This is the face of a toy robot's distance sensor, with two round eyes. It closes the housing and holds the circuit board down.

Datum: the seam with the rear shell, at the head's centre, forward positive. At the seam the rear shell is an octagon, 62 mm wide and 29 mm high, with ends 17 mm high and a crown 16 mm wide. The board's front face is at −3.0, and it may be pressed at (±9, ±9). Two transducers, 9.9 mm across, stand at X = ±18 and reach +4.0. An eye rim is cemented in front of each; its tube is 12.7 mm across with a bore of 10.2 mm, and 6 mm long, its flange 15 mm. Two 2.2 mm tapping screws come from behind at X = ±27 and reach +4.5.

Keep within 12 mm ahead of the seam. Loads are those of children's hands; indoor use. One per robot, 20,000 a year.

The face is seen first and gets parts cemented on, so ABS suits it: it moulds with a clean surface and takes cement. All features lie along one direction, so the mould needs no slides.

The shell follows the rear octagon at the seam and draws in toward the front, 8 mm deep with walls of 1.6 mm. A raised pad of 1.3 mm round each eye gives the rim's flange a flat seat. The eye holes are 12.8 mm, a close fit on the rims' tubes. The transducers end 2.4 mm short of the holes, so these never touch the shell; but the rims' tubes reach 0.7 mm over them, with only 0.15 mm clear all round. Soldered transducers can stand further off centre than that, so the rims' bore must grow to 10.6 mm: that leaves 0.35 mm clear, and a tube wall of about 1 mm.

Four thin posts at (±9, ±9) reach 3 mm back past the seam and press on the board, so it needs no screws of its own. Two bosses at ±27 have 1.8 mm pilot holes, 5.4 mm deep, so the 2.2 mm screws cut their thread and do not bottom.

The model, in CadQuery:

```python
"""Ultrasonic front. Z runs forward, and the seam, the brief's datum, lies at Z = 15.5."""

import math
import cadquery as cq

PITCH = 10
DRAFT, CORE_DRAFT = 0.7, 0.55
SMALL_BOARD = 1.2
SMALL_PILOT = 1.7
HEAD_OUTLINE = (31, 8.5, 8, 14.5)  # half width and half height at the ends, then at the crown
HEAD_SEAM = 15.5
HEAD_FACE = 23.5
HEAD_WALL = 1.6
HEAD_BOARD_AT = 11.3
HEAD_SCREW_X, HEAD_POSTS = 27, [(x, y) for x in (-9, 9) for y in (-9, 9)]
EYE_X = 18
EYE_PAD = 1.3
EYE_TUBE = 12.8


def posts(points, d, start, end, angle=DRAFT):
    """Round bosses or holes along Z that are d across at their start, and narrow by their draft toward their end."""
    length = abs(end - start)
    cone = cq.Solid.makeCone(
        d / 2,
        d / 2 - length * math.tan(math.radians(angle)),
        length,
        cq.Vector(0, 0, start),
        cq.Vector(0, 0, end - start),
    )
    return cq.Workplane("XY").pushPoints(points).eachpoint(lambda loc: cone.moved(loc))


def octagon(x, end, crown, y):
    return [(x, -end), (x, end), (crown, y), (-crown, y), (-x, end), (-x, -end), (-crown, -y), (crown, -y)]


def head_body(*levels):
    """The head's outline, lofted through levels of (z, how far inside the seam's outline)."""
    x, end, crown, y = HEAD_OUTLINE
    sketches = []
    for z, inside in levels:
        points = octagon(x - inside, end - 0.77 * inside, crown - 0.13 * inside, y - inside)
        level = cq.Sketch().polygon(points + points[:1]).vertices().fillet(1.5).reset()
        sketches.append(level.moved(cq.Location(cq.Vector(0, 0, z))))
    return cq.Workplane("XY").placeSketch(*sketches).loft(ruled=True)


def head_front_room():
    return head_body((HEAD_SEAM, HEAD_WALL), (HEAD_FACE - 3.6, HEAD_WALL + 0.2), (HEAD_FACE - HEAD_WALL, HEAD_WALL + 1.6))


eyes = [(side * EYE_X, 0) for side in (-1, 1)]
screws = [(side * HEAD_SCREW_X, 0) for side in (-1, 1)]

front = head_body((HEAD_SEAM, 0), (HEAD_FACE - 3, 0.2), (HEAD_FACE, 2.3))
for side in (-1, 1):
    pad = (
        cq.Workplane("XY", origin=(0, 0, HEAD_FACE))
        .polyline([(side * x, y) for x, y in ((28.2, -6.2), (28.2, 6.2), (13, 10.3), (8.2, 5), (8.2, -5), (13, -10.3))[::side]])
        .close()
        .extrude(EYE_PAD, taper=35)
    )
    front = front.union(pad)

front = (
    front.cut(head_front_room())
    .union(posts(screws, 5, HEAD_FACE - 1.5, HEAD_SEAM))
    .cut(posts(screws, SMALL_PILOT + 0.1, HEAD_SEAM, HEAD_FACE - 2.6, CORE_DRAFT))
    .union(posts(HEAD_POSTS, 2.4, HEAD_FACE - 1, HEAD_BOARD_AT + SMALL_BOARD))
    .cut(cq.Workplane("XY", origin=(0, 0, HEAD_SEAM)).pushPoints(eyes).circle(EYE_TUBE / 2).extrude(PITCH))
)

result = front
```
